Fixed half of a concealed door hinge, in the rain gutter of an outdoor steel box.

Datum: the pin's axis, upright, at the middle of the hinge.

- Pin: 4 mm, with up to 0.1 mm of coating on the leaf to allow for.
- The door's half turns on the same pin. It is 26 mm long, centred, and takes up a radius of 3.65 mm round the pin.
- The leaf joins an upright steel face that is parallel to the pin, 14.25 mm to its right. That face is flat from 3.2 mm ahead of the axis to 9 mm behind it. Near it, the room ahead ends 4.2 mm from the axis.
- Load: 25 N across the pin, from the door's seal and weight.
- The pin is 49.5 mm long under its head, and its last 2 mm must stay free to be pinched.
- 8,000 a year.

At 8,000 a year, a small part with a tight curl suits a progressive die, so the leaf is stamped from 1.2 mm DC01. The strip is curled through 290 degrees to a 4.3 mm bore, which still lets the 4 mm pin turn after coating.

The leaf is 47 mm long. A notch of 27 mm in the middle leaves two knuckles of 10 mm, with 0.5 mm at each end of the door's half. Two knuckles hold the pin on both sides of the load.

From the curl a flat strap runs across to the steel face and ends in a foot turned along it, which gives a broad surface to weld. The 25 N act 13.65 mm from the foot's middle line: 25 x 13.65 / (47 x 1.2² / 6) = 30 MPa, well within mild steel.

The part in build123d (millimetres):

```python
"""Body leaf. Two curled knuckles on z; the foot is welded to the gutter's neck."""

from build123d import *

WIDTH = 280
SHEET = 0.8
RIM = 19.5
KNUCKLE_R, CURL = 2.15, 290
HINGE_LENGTH = 47
KNUCKLE = 26
KNUCKLE_PLAY = 0.5
DOOR_LEAF_T = 1.5
BODY_LEAF_T, BODY_LEAF_FOOT, BODY_LEAF_NOTCH = 1.2, 7, 4.5
HINGE_X = -WIDTH / 2 + SHEET + DOOR_LEAF_T + KNUCKLE_R
BODY_LEAF_REACH = -WIDTH / 2 + RIM - SHEET - HINGE_X
LEAF_CORNER = (BODY_LEAF_REACH - BODY_LEAF_T / 2, -KNUCKLE_R - BODY_LEAF_T / 2)
BODY_LEAF_LINE = [(0, LEAF_CORNER[1]), LEAF_CORNER, (LEAF_CORNER[0], BODY_LEAF_FOOT)]


def folded(line, thickness, radius):
    """Section of a sheet that is folded along a middle line."""
    with BuildSketch() as section:
        with BuildLine():
            FilletPolyline(*line, radius=radius + thickness / 2)
        trace(line_width=thickness)
    return section.sketch


def sector(inner, outer, start, angle):
    """Part of a ring, counter-clockwise from start."""
    with BuildSketch() as ring:
        with BuildLine():
            CenterArc((0, 0), (inner + outer) / 2, start, angle)
        trace(line_width=outer - inner)
    return ring.sketch


with BuildPart() as leaf:
    with BuildSketch():
        add(sector(KNUCKLE_R, KNUCKLE_R + BODY_LEAF_T, 270 - CURL, CURL))
        add(folded(BODY_LEAF_LINE, BODY_LEAF_T, BODY_LEAF_T))  # foot
    extrude(amount=HINGE_LENGTH / 2, both=True)
    Box(2 * BODY_LEAF_NOTCH, 2 * BODY_LEAF_NOTCH, KNUCKLE + 2 * KNUCKLE_PLAY, mode=Mode.SUBTRACT)

result = leaf.part
```
